This is the long link between shoulder and elbow of a 1,400 mm welding robot. Datum: centre of the shoulder face, z along the link, x parallel to both joint axes.

- Shoulder housing at z = 0: 148 mm face with twelve M5 threads on a 132 mm circle at 15°, 45° and so on. Screws go in from the link's side. For 5 mm pins on the same circle it has a hole at 0° and a slot at 180°.
- Elbow housing at z = 542: 116 mm face. Eight M5 screws come out of it by 8 mm, on a 90 mm circle at ±68°, ±88°, ±108° and ±128°. A pin hole and a slot, as above, lie on that circle at 0° and 180°.
- An 8 mm cable harness with its plugs passes inside.
- A rubber collar covers the shoulder's screws up to z = 30. Its bores of 139 and 117 mm are stretched over the link's root flange and tube.
- M4 threads on the +y and -y sides, centred at z = 123 and 398: three in a row along the link, 15 mm apart.
- Load, when the brakes stop the arm: 480 N m bending at the shoulder, 320 N m at the elbow.
- Spatter and dust; wipes clean.
- 300 a year.

Bending is greatest at the shoulder, so the link tapers from 120 mm to a 108 mm waist, then swells to meet the 116 mm elbow. With a flange at each end, that shape suits a cored sand casting: at 300 a year a pattern is affordable and a die isn't.

The wall is 6.5 mm at the root and 4.5 mm at the waist. Even the full 480 N m there gives only 480,000 / 36,400 = 13 MPa.

The root flange is 142 mm across and 11 mm thick. Its screw heads stand outside the tube with 1.7 mm to spare. The casting needs a 3 mm fillet in the corner between tube and flange, which alone would run 1.3 mm under the heads. So the flange is cast 2 mm thicker at the back and turned to 11 mm there, from the rim in to 122 mm across. The heads bear on that flat seat and clear its step by 0.7 mm, which leaves room for the tool's 0.4 mm corner radius. At the elbow the flange turns inward, with threads through its 11 mm and a 74 mm opening for the harness. Two pins pressed into each end locate the housings.

Four low pads on the flanks carry M4 threads, with bosses inside to keep those holes blind. Both end faces are machined, and the outside is painted, except under the screw heads.

The part in CadQuery (millimetres):

```python
"""Upper arm."""

import math
import cadquery as cq

UPPER_ARM = 700
DOWEL_PRESS = 0.02  # reamed so much under an m6 pin
BOLTS = 12

# The joints at the two ends: large at the root, medium at the top
LARGE_BRANCH_X, LARGE_OUTPUT_PCD, LARGE_BOLT_CLEARANCE = 90, 132, 5.5
MEDIUM_D, MEDIUM_BRANCH_X = 116, 68
LINK_SCREW, LINK_PCD, LINK_ANGLES = 5, 90, (52, 72, 92, 112)  # angles count from the cap's side

ARM_L = UPPER_ARM - LARGE_BRANCH_X - MEDIUM_BRANCH_X
ARM_ROOT_D, ARM_WAIST_D, ARM_WAIST_Z, ARM_SWELL_Z = 120, 108, 455, 520
ARM_WALL, ARM_TAPER_Z = 4.5, 120  # the wall at the waist, and where the bore begins to taper
ARM_FLANGE_D, ARM_FLANGE_T, ARM_ROOT_BORE = 142, 11, 107
ARM_ROOT_FILLET, ARM_SEAT_STOCK, ARM_SEAT_BORE = 3, 2, 122  # behind the root flange: the cast corner, what is turned off for the screws' heads, and how far in
ARM_TOP_BORE = 74
ARM_TOP_CHAMFER = 3
ARM_DOWEL = 5
PAD_Z, PAD_L, PAD_W, PAD_RISE, PAD_PITCH = (123, 398), 66, 20, 1.5, 15
PAD_WALL = 10.5  # at the bosses that keep the pads' holes blind
PAD_TAP_D, PAD_TAP_DEPTH, PAD_DRILL_D, PAD_DRILL_DEPTH = 4, 6, 3.3, 7.4


def polar(r, angle):
    return r * math.cos(math.radians(angle)), r * math.sin(math.radians(angle))


def arm_radius(z):
    return (ARM_ROOT_D + (ARM_WAIST_D - ARM_ROOT_D) * (z - ARM_FLANGE_T) / (ARM_WAIST_Z - ARM_FLANGE_T)) / 2


def pad_face(z, side):
    return cq.Plane(origin=(0, side * (arm_radius(z) + PAD_RISE), z), xDir=(0, 0, 1), normal=(0, side, 0))


PAD_FACES = [pad_face(z, side) for z in PAD_Z for side in (1, -1)]


def pad_outline(drop):
    return (
        cq.Sketch()
        .rect(PAD_L + 4 * drop, PAD_W + 3 * drop)
        .vertices()
        .fillet(4 + 1.5 * drop)
        .moved(cq.Location(cq.Vector(0, 0, -drop)))
    )


def upper_arm_skin():
    back = ARM_FLANGE_T + ARM_SEAT_STOCK
    corner_r = arm_radius(back)
    skin = (
        cq.Workplane("XZ")
        .moveTo(0, 0)
        .lineTo(ARM_FLANGE_D / 2, 0)
        .lineTo(ARM_FLANGE_D / 2, back)
        .lineTo(corner_r, back)
        .lineTo(ARM_WAIST_D / 2, ARM_WAIST_Z)
        .tangentArcPoint((MEDIUM_D / 2 + 0.5, ARM_SWELL_Z), relative=False)
        .lineTo(MEDIUM_D / 2, ARM_L)
        .lineTo(0, ARM_L)
        .close()
        .revolve(360, (0, 0, 0), (0, 1, 0))
        .edges("%CIRCLE")
        .filter(lambda e: abs(e.radius() - corner_r) < 0.01)
        .fillet(ARM_ROOT_FILLET)
    )
    for face in PAD_FACES:
        skin = skin.union(cq.Workplane(face).placeSketch(pad_outline(0), pad_outline(7)).loft())
    return skin


def upper_arm_room():
    root, waist, top = ARM_ROOT_BORE / 2, ARM_WAIST_D / 2 - ARM_WALL, ARM_L - ARM_FLANGE_T
    brim, flare_z = MEDIUM_D / 2 - ARM_WALL, ARM_WAIST_Z + 20
    share = ARM_TOP_CHAMFER / math.dist((waist, flare_z), (brim, top))
    room = (
        cq.Workplane("XZ")
        .polyline([
            (0, 0), (root, 0), (root, ARM_TAPER_Z), (waist, ARM_WAIST_Z), (waist, flare_z),
            (brim + (waist - brim) * share, top + (flare_z - top) * share), (brim - ARM_TOP_CHAMFER, top),
            (ARM_TOP_BORE / 2, top), (ARM_TOP_BORE / 2, ARM_L), (0, ARM_L),
        ])
        .close()
        .revolve(360, (0, 0, 0), (0, 1, 0))
    )
    for face in PAD_FACES:
        boss = (
            cq.Workplane(face)
            .workplane(offset=-PAD_WALL)
            .slot2D(2 * PAD_PITCH + 8, 8)
            .workplane(offset=PAD_WALL - ARM_WALL)
            .slot2D(2 * PAD_PITCH + 14, 14)
            .loft()
        )
        room = room.cut(boss)
    return room


arm = upper_arm_skin().cut(upper_arm_room())

# The turned seat of the root screws' heads, which stays free of paint
seat_top = ARM_FLANGE_T + ARM_SEAT_STOCK + ARM_ROOT_FILLET
arm = arm.cut(
    cq.Workplane("XY", origin=(0, 0, ARM_FLANGE_T))
    .circle(ARM_FLANGE_D / 2 + 1)
    .circle(ARM_SEAT_BORE / 2)
    .extrude(seat_top - ARM_FLANGE_T)
)

# Screws and dowels of the root flange
arm = arm.cut(
    cq.Workplane("XY")
    .polarArray(LARGE_OUTPUT_PCD / 2, 180 / BOLTS, 360, BOLTS)
    .circle(LARGE_BOLT_CLEARANCE / 2)
    .extrude(ARM_FLANGE_T)
)
arm = arm.cut(
    cq.Workplane("XY")
    .pushPoints([(LARGE_OUTPUT_PCD / 2, 0), (-LARGE_OUTPUT_PCD / 2, 0)])
    .circle((ARM_DOWEL - DOWEL_PRESS) / 2)
    .extrude(ARM_FLANGE_T)
)

# Screws and dowels of the top flange
elbow_spots = [polar(LINK_PCD / 2, 180 + side * angle) for side in (1, -1) for angle in LINK_ANGLES]
arm = arm.cut(
    cq.Workplane("XY", origin=(0, 0, ARM_L - ARM_FLANGE_T))
    .pushPoints(elbow_spots)
    .circle(LINK_SCREW / 2)
    .extrude(ARM_FLANGE_T)
)
arm = arm.cut(
    cq.Workplane("XY", origin=(0, 0, ARM_L - ARM_FLANGE_T))
    .pushPoints([(LINK_PCD / 2, 0), (-LINK_PCD / 2, 0)])
    .circle((ARM_DOWEL - DOWEL_PRESS) / 2)
    .extrude(ARM_FLANGE_T)
)

# Blind tapped holes of the pads
pad_hole = (
    cq.Workplane("XZ")
    .polyline([
        (0, 0), (PAD_TAP_D / 2, 0), (PAD_TAP_D / 2, -PAD_TAP_DEPTH), (PAD_DRILL_D / 2, -PAD_TAP_DEPTH),
        (PAD_DRILL_D / 2, -PAD_DRILL_DEPTH), (0, -PAD_DRILL_DEPTH - 0.3 * PAD_DRILL_D),
    ])
    .close()
    .revolve(360, (0, 0, 0), (0, 1, 0))
    .val()
)
for face in PAD_FACES:
    arm = arm.cut(
        cq.Workplane(face)
        .pushPoints([(k * PAD_PITCH, 0) for k in (-1, 0, 1)])
        .eachpoint(lambda loc: pad_hole.moved(loc), useLocalCoordinates=True)
    )

result = arm
```
